- Ties the face of a robot's shoulder module to the torso frame behind it.
- Datum: the module's axis, on its housing's face.
- Module: 54 mm diameter, four M2.5 threads on a 48.5 mm circle at 45 degrees. Its 36 mm output turns in the middle and stands 7 mm out.
- Frame: a seat level with the housing's face, 84 mm in diameter in the frame's rear half and 58 mm in its front half, with M3 threads 30 mm rearward and 19 to each side.
- The arm's link turns in front. Its rim, of about 25 mm radius, comes within 3.5 mm of the housing's face.
- Load: up to 25 N m about the axis, either way. Two screws in the housing's side share it.
- Visible from behind; indoors.
- 8,000 a year.

Both faces are level, so a flat plate does it: 6061-T6, laser-cut, countersunk in a jig and anodised. At 3 mm it leaves 0.5 mm to the turning link. That link passes over the module's screws, so all six heads are countersunk, 0.05 mm under the surface.

The plate is round about the module, 57 mm wide, and runs 36 mm rearward to the frame's screws. In front it has 0.4 mm to the wall of the 58 mm seat. Its two rear corners have a radius of 8 mm and reach 41.29 mm from the axis, which leaves 0.7 mm to the wall of the 84 mm seat. With 6 mm they would reach 41.92 mm, only 0.08 mm inside it, and laser cutting holds about 0.1 mm: a corner could catch on the seat's wall and keep the plate from lying flat. The 37.5 mm hole clears the output by 0.75 mm all round.

If the plate took all 25 N m, each M2.5 would carry 25 / (4 x 0.02425) = 258 N. The two M3, 38 mm apart, would take 658 N each, or about 130 MPa in shear. The screws in the housing's side lower both.

CAD program (build123d, mm):

```python
"""Shoulder plate."""

import math
from collections import namedtuple
from dataclasses import dataclass
from build123d import *

Z = Vector(0, 0, 1)


def spot(at, z=Z, x=None):
    """A place with its Z along z."""
    return Plane(at, x_dir=x, z_dir=z).location


PITCH = {2: 0.4, 2.5: 0.45, 3: 0.5, 4: 0.7, 5: 0.8, 6: 1}
CLEAR = {2: 2.4, 2.5: 2.9, 3: 3.4, 4: 4.5, 5: 5.5, 6: 6.6}
SUNK_HEAD = 2.24
POINT = 0.18  # a 140 degree drill's point, in diameters
Cut = namedtuple("Cut", "kind at along d depth")


def cut(kind, at, along, d, depth=0):
    return Cut(kind, Vector(at), Vector(along).normalized(), d, depth)


def core_size(d):
    return round(d - PITCH[d], 2)


def spun(profile, place=Location()):
    """The solid of a profile (r, z) about the Z of a place."""
    outline = Wire.make_polygon([(r, 0, z) for r, z in profile])
    return Solid.revolve(Face(outline), 360, Axis.Z).moved(place)


def tool_shape(c):
    """What a machined feature takes away."""
    r, deep = c.d / 2, c.depth
    if c.kind == "sink":
        profile = [(0, -1.5), (r + 1.5, -1.5), (0, r)]
    elif c.kind == "tap":
        core, end = core_size(c.d) / 2, deep + 2.5 * PITCH[c.d]
        profile = [(0, 0), (r, 0), (r, deep), (core, deep), (core, end), (0, end + 2 * core * POINT)]
    else:
        profile = [(0, 0), (r, 0), (r, deep), (0, deep + (c.d * POINT if c.kind in ("drill", "ream") else 0))]
    return spun(profile, spot(c.at, c.along))


def machine(cuts):
    """Takes machined features out of the part being built."""
    if cuts:
        add([tool_shape(c) for c in cuts], mode=Mode.SUBTRACT, clean=False)


def circle_of(count, diameter, start=0):
    return [Vector(diameter / 2, 0, 0).rotate(Axis.Z, start + 360 * k / count) for k in range(count)]


def sunk_hole(at, along, d, depth):
    """A countersunk clearance hole whose screw has the top of its head at at."""
    return [cut("drill", Vector(at) - Vector(along) * 0.5, along, CLEAR[d], depth + 0.5), cut("sink", at, along, SUNK_HEAD * d)]


def outline_edges(corners, z, inset=0):
    """The arcs and lines of a closed outline through corners (x, y, radius), anticlockwise, moved inward by inset."""
    points, edges = [Vector(c[0], c[1], z) for c in corners], []
    for before, here, after, c in zip(points[-1:] + points[:-1], points, points[1:] + points[:1], corners):
        a, b = (before - here).normalized(), (after - here).normalized()
        half, convex = math.radians(a.get_angle(b)) / 2, math.copysign(1, b.cross(a).Z)
        middle, r = (a + b).normalized(), max(c[2] - convex * inset, 0.3)
        here += middle * (convex * inset / math.sin(half))
        edges.append((here + a * (r / math.tan(half)), here + middle * (r / math.sin(half) - r), here + b * (r / math.tan(half))))
    return [e for one, other in zip(edges, edges[1:] + edges[:1]) for e in (Edge.make_three_point_arc(*one), Edge.make_line(one[2], other[0]))]


def rounded_outline(corners, z, inset=0):
    return Wire(outline_edges(corners, z, inset))


def both_sides(half):
    """An outline that is symmetric about X, from its corners at negative y, in rising x."""
    return half + [(x, -y, r) for x, y, r in half[::-1] if y]


@dataclass(frozen=True)
class Module:
    name: str
    case: float  # outside diameter
    nose: float  # how far the output hub stands out of the housing
    hub: tuple  # pilot diameter, its length, clamp groove's diameter, its width
    bolts: tuple  # output screws: size, circle, thread depth, count
    dowels: tuple  # the angles of the dowels between them, which leave a link one way to go on
    roller: tuple  # crossed roller bearing: bore, outside, width
    retainer: tuple  # its threaded ring: length, bore, holes for the pin socket
    gear: tuple  # ring gear: outside, pitch diameter, length; face width of the first stage
    planets: int  # in the output stage
    carrier: tuple  # screws from flange to carrier: size, circle; between them its drive pins: diameter, length, circle
    stator: tuple  # outside, bore, length, end winding
    rotor: float  # the magnet rotor's bore
    bearing: tuple  # rotor bearings: name, bore, outside, width
    tube: tuple  # cable guard: outside, wall
    shank: tuple  # the sun's, through both rotor bearings: its hexagon across flats; its DIN 471 circlip's size, groove, thickness and width over the eyes
    lip: float  # in front of the rotor bearings, round the sun's collar
    tracks: tuple  # radii of the nonius and the master track on the output's encoder disc
    board: float  # driver board's thickness
    eye: float  # its cable hole
    bridge: tuple  # where its first half bridge lies; length and width of the gap pad on it
    sockets: tuple  # along X: the mouths of its inlet and of the onward socket, if it has one
    pigtail: tuple  # where an onward harness is soldered in
    port: float  # the width of the way for the plugs
    lid: float
    front: tuple  # tapped holes in the housing's face: size, count, circle
    mount: float  # tapped holes in its side
    idler: tuple  # bearing on the cover's stub: name, bore, outside, width
    cheek: float  # thickness of a fork's cheek

    roller_at = property(lambda m: m.nose + m.retainer[0])
    gear_at = property(lambda m: m.roller_at + m.roller[2])
    wall_at = property(lambda m: m.gear_at + m.gear[2])
    stator_at = property(lambda m: m.wall_at + MID_WALL + 0.3)
    stack_at = property(lambda m: m.stator_at + m.stator[3])
    stack_end = property(lambda m: m.stator_at + m.stator[2] - m.stator[3])
    bearing_at = property(lambda m: m.wall_at + m.lip)
    bearing_end = property(lambda m: m.bearing_at + 2 * m.bearing[3])
    board_at = property(lambda m: m.stator_at + m.stator[2] + 0.7)
    skirt_at = property(lambda m: m.board_at + m.board)
    lid_at = property(lambda m: m.skirt_at + CHAMBER)
    length = property(lambda m: m.lid_at + m.lid)
    mount_at = property(lambda m: m.wall_at - m.mount / 2 - 1.2)
    encoder_at = property(lambda m: m.board_at - ENCODER_GAP)  # the faces of both encoder rings
    disc = property(lambda m: round(2 * m.tracks[1] + 2.7))  # the output's encoder disc
    pad_thick = property(lambda m: CHAMBER - TRANSISTOR_HIGH)
    thread = property(lambda m: m.roller[1] + 2)
    recess_at = property(lambda m: m.encoder_at - DISC_THICK - 0.4)  # the floor of the rotor hub's recess for that disc
    clip_at = property(lambda m: m.recess_at - m.shank[3] - CLIP_LAND)  # the face that the circlip bears on
    lock = property(lambda m: round((m.gear[0] + m.gear[1]) / 4, 1))  # the tip of the set screw that keys the ring gear, from the axis
    half = property(lambda m: (m.length - INSET) / 2)  # half the width of a barrel that holds it
    face = property(lambda m: m.half + INSET)  # its output face, from that barrel's middle
    fork = property(lambda m: m.half + SIDE_GAP)  # a cheek's inner face, likewise


MID_WALL = 1.5
CHAMBER = 5
INSET, SIDE_GAP = 2, 0.8
ENCODER_GAP = 1.3
DISC_THICK = 1
TRANSISTOR_HIGH = 1
CLIP_LAND = 1.1
SMALL = Module("Small", case=54, nose=7, hub=(36, 2, 31, 4.5), bolts=(3, 25, 6, 6), dowels=(), roller=(30, 41, 5), retainer=(2.5, 36.5, 1.5), gear=(39, 34, 11.5, 3), planets=3, carrier=(2.5, 21, 3, 3.5, 21),
               stator=(50, 34, 20, 3), rotor=26, bearing=("6800", 10, 19, 5), tube=(6, 0.3), shank=(8.5, 8, 7.6, 0.8, 14.7), lip=1, tracks=(4.04, 7.64),
               board=1.2, eye=6.4, bridge=(6.6, 13.5, 10, 4), sockets=(17.5, -8), pigtail=(), port=21.5, lid=1.3, front=(2.5, 4, 48.5), mount=4, idler=("6801", 12, 21, 5), cheek=7.2)


def front_holes(m):
    return circle_of(m.front[1], m.front[2], 180 / m.front[1])


EARS = ((-31, 0), (32, 0), (24, 20))
SHOULDER_PLATE, SHOULDER_SCREWS = 3, ((30, 19), (30, -19))  # a plate on each shoulder module's face, screwed to the flank behind it: rearward, across
MOTOR_HOLES = [(0, 0, SMALL.hub[0] + 1.5), *((x, side, CLEAR[3]) for x, y in EARS for side in sorted({y, -y}))]  # this plate has only the first, round the output
SHOULDER_PLAN = both_sides([(-28.5, -28.5, 28.2), (10, -28.5, 30), (36, -25, 8)])  # its rear corners are round enough to clear the wall of the frame's seat
SHOULDER_CUTS = [c for d, places in ((SMALL.front[0], front_holes(SMALL)), (3, SHOULDER_SCREWS)) for p in places for c in sunk_hole(Vector(p) + Z * (SHOULDER_PLATE - 0.05), -Z, d, SHOULDER_PLATE + 0.4)]
outline = SHOULDER_PLAN
thick = SHOULDER_PLATE
holes = MOTOR_HOLES[:1]
cuts = SHOULDER_CUTS

with BuildPart() as piece:
    with BuildSketch():
        add(Face(rounded_outline(outline, 0)))
        for x, y, d in holes:
            with Locations((x, y)):
                Circle(d / 2, mode=Mode.SUBTRACT)
    extrude(amount=thick, dir=Z)
    machine(cuts)

result = piece.part
```
